Design the removable cover for the left side of a robot's elbow. Behind it are a motor, plugs and loose leads that must be kept from chips and drips. It bears no load; the elbow turns at 180°/s.

Datum: the elbow axis in the arm's middle plane; x forward, y left, z up, in mm. The casing's face is at y = 36, with M5 threads at (x −76, z −91), (−78, 91), (205, −56) and (76, −93). The motor is 100 square on the axis and ends at y = 215; its plugs reach down to z = −73. Leads loop out to y = 195 at x = 90 and to y = 160 at x = 155. Forward, plugs lie as far as x = 200.

A 22 mm cable bundle leaves upward at x = 18, y = 98 and can't be unplugged to take the cover off. A steel plate lies above, its underside at z = 104. Yearly need: 1,500.

At 1,500 a year I mould this in ABS, as one cup that opens along y, with 3 mm walls and 1.5° of draft.

The outline is 302 × 206 mm and stops at z = 102, 2 mm under the steel plate. Over the motor the cup ends at y = 238, with 20 mm free inside for its encoder end. Forward of x = 90 only leads and plugs need room, so it steps back to y = 205. The step is rounded, 5 mm outside and 2 inside, which keeps the wall even round the corner.

The bundle decides the top: a slot runs from the rim to y = 112 and narrows from 38 mm to 30. Because it is open at the rim, the cover slides off past the cables with everything plugged in. The slot's sides lean 3.2°, so the mould halves can close on each other there.

A bare slot lets in chips and drips: round the bundle it is open to the top, 30 to 38 mm wide and 76 mm long, right above the motor. So I close it with two flaps of 2 mm nitrile rubber, each 35 × 90 mm, bonded inside along the slot's sides from the rim on. They overlap by 10 mm, are notched to fit the bundle, and part to let it out at the rim. Together they span 60 mm, which leaves each at least 10 mm of flat wall to hold on to. They go in after moulding, so the model shows the ABS alone.

Four ears, 22 mm across and 6 thick, take the M5 screws with washers.

The model, in FreeCAD:

```python
"""Elbow cover."""

import math

import FreeCAD as App
import Part
from FreeCAD import Vector

STOCK = 3  # on the machined faces of castings
DRAFT = math.tan(math.radians(1.5))
SHUT_OFF = math.tan(math.radians(3.2))  # the lean of faces on which a mould's halves shut
COVER_WALL, COVER_FILLET = 3, 2  # the fillet is one wall larger outside
COVER_EAR_BORE, COVER_EAR_OUTER, COVER_EAR_WIDTH = 6.6, 22, 6
J3_MOTOR_Y = 33
ELBOW_COVER_Y = J3_MOTOR_Y + STOCK
ELBOW_COVER_OUTLINE = ((-52, -104, 14), (50, -104, 14), (96, -66, 14), (184, -66, 14), (214, -36, 14), (214, 102, 18), (-56, 102, 14), (-88, 70, 14), (-88, -68, 14))
ELBOW_COVER_END, ELBOW_COVER_STEP, ELBOW_COVER_BEVEL = 238, (90, 205), 12
HARNESS_SLOT_X, HARNESS_SLOT_END = (1, 31), 112  # the wrist harness leaves the cover here, between two rubber flaps that are bonded in after moulding
ELBOW_COVER_SCREWS = ((-76, -91), (-78, 91), (205, -56), (76, -93))


def corner_arcs(outline):
    """Start, middle and end of each rounded corner."""
    points = [Vector(u, v, 0) for u, v, _ in outline]
    arcs = []
    for k, (corner, (_, _, radius)) in enumerate(zip(points, outline)):
        back = (points[k - 1] - corner).normalize()
        on = (points[(k + 1) % len(points)] - corner).normalize()
        half = back.getAngle(on) / 2
        middle = corner + (back + on).normalize() * (radius * (1 / math.sin(half) - 1))
        reach = radius / math.tan(half)
        arcs.append([(p.x, p.y) for p in (corner + back * reach, middle, corner + on * reach)])
    return arcs


def wire_on(axis, level, outline):
    """A closed outline square to the Y or Z axis."""
    def point(u, v):
        return Vector(u, level, v) if axis == "Y" else Vector(u, v, level)

    arcs = [[point(*p) for p in arc] for arc in corner_arcs(outline)]
    edges = []
    for arc, following, (_, _, radius) in zip(arcs, arcs[1:] + arcs[:1], outline):
        if radius:
            edges.append(Part.Arc(*arc).toShape())
        edges.append(Part.LineSegment(arc[2], following[0]).toShape())
    return Part.Wire(edges)


def inset(outline, distance, tighter=0):
    """An anticlockwise outline with its sides moved in, and its outer corners so much tighter."""
    points = [Vector(u, v, 0) for u, v, _ in outline]
    moved = []
    for k, (corner, (_, _, radius)) in enumerate(zip(points, outline)):
        come = (corner - points[k - 1]).normalize()
        go = (points[(k + 1) % len(points)] - corner).normalize()
        point = corner + Vector(-come.y - go.y, come.x + go.x, 0) * (distance / (1 + come.dot(go)))
        moved.append((point.x, point.y, radius - math.copysign(1, come.cross(go).z) * tighter))
    return moved


def prism(level, outline, height):
    return Part.Face(wire_on("Z", level, outline)).extrude(Vector(0, 0, height))


def hood(outline, rim, end, bevel, wall=0):
    """A bevelled cup along y, or with a wall the room in it."""
    rows = [(rim - wall, 0), (end - 1.5 * bevel, 0), (end - 1.1 * bevel - 0.25 * wall, 0.12 * bevel), (end - 0.15 * bevel - 0.6 * wall, 0.85 * bevel), (end - wall, 1.2 * bevel - 0.7 * wall)]
    wires = [wire_on("Y", y, inset(outline, (y - rim) * DRAFT + step + wall, wall)) for y, step in rows]
    return Part.makeLoft(wires, True, True)


def cover_ears(level, screws):
    ears = []
    for x, z in screws:
        ear = Part.makeCone(COVER_EAR_OUTER / 2, COVER_EAR_OUTER / 2 - 0.3, COVER_EAR_WIDTH)
        # the seam is turned into the hood, so that the visible flank is one face
        turn = math.degrees(math.atan2(z, 40 - x))
        rotation = App.Rotation(Vector(1, 0, 0), -90) * App.Rotation(Vector(0, 0, 1), turn)
        ear.Placement = App.Placement(Vector(x, level, z), rotation)
        ears.append(ear)
    return ears


def ear_holes(level, screws):
    return [Part.makeCylinder(COVER_EAR_BORE / 2, COVER_EAR_WIDTH, Vector(x, level, z), Vector(0, 1, 0)) for x, z in screws]


def elbow_hood(wall=0):
    x, y = ELBOW_COVER_STEP
    outline = ((x - 14 - wall, y + 50, 0), (x - wall, y - wall, 8 + wall), (300, y - wall, 0), (300, y + 50, 0))
    step = prism(-150, outline, 300)
    cup = hood(ELBOW_COVER_OUTLINE, ELBOW_COVER_Y, ELBOW_COVER_END, ELBOW_COVER_BEVEL, wall).cut(step)

    # the rim of the step, without the lines where its round corner runs out
    step_edges = Part.Compound(step.Edges)
    rim = []
    for edge in cup.Edges:
        middle = Part.Vertex(edge.valueAt((edge.FirstParameter + edge.LastParameter) / 2))
        if middle.distToShape(step)[0] < 0.01 and middle.distToShape(step_edges)[0] > 0.01:
            rim.append(edge)
    return cup.makeFillet(COVER_FILLET + COVER_WALL - wall, rim)


def elbow_cover_skin():
    return elbow_hood().multiFuse(cover_ears(ELBOW_COVER_Y, ELBOW_COVER_SCREWS)).removeSplitter()


def harness_slot():
    (x0, x1), top, lean = HARNESS_SLOT_X, max(z for _, z, _ in ELBOW_COVER_OUTLINE), HARNESS_SLOT_END * SHUT_OFF
    outline = ((x0 - lean, 0, 0), (x1 + lean, 0, 0), (x1, HARNESS_SLOT_END, 14), (x0, HARNESS_SLOT_END, 14))
    return prism(0, outline, 2 * top)


cover = elbow_cover_skin()
cover = cover.cut(elbow_hood(COVER_WALL))
cover = cover.cut(harness_slot())
for hole in ear_holes(ELBOW_COVER_Y, ELBOW_COVER_SCREWS):
    cover = cover.cut(hole)

result = cover
Part.show(result)
```
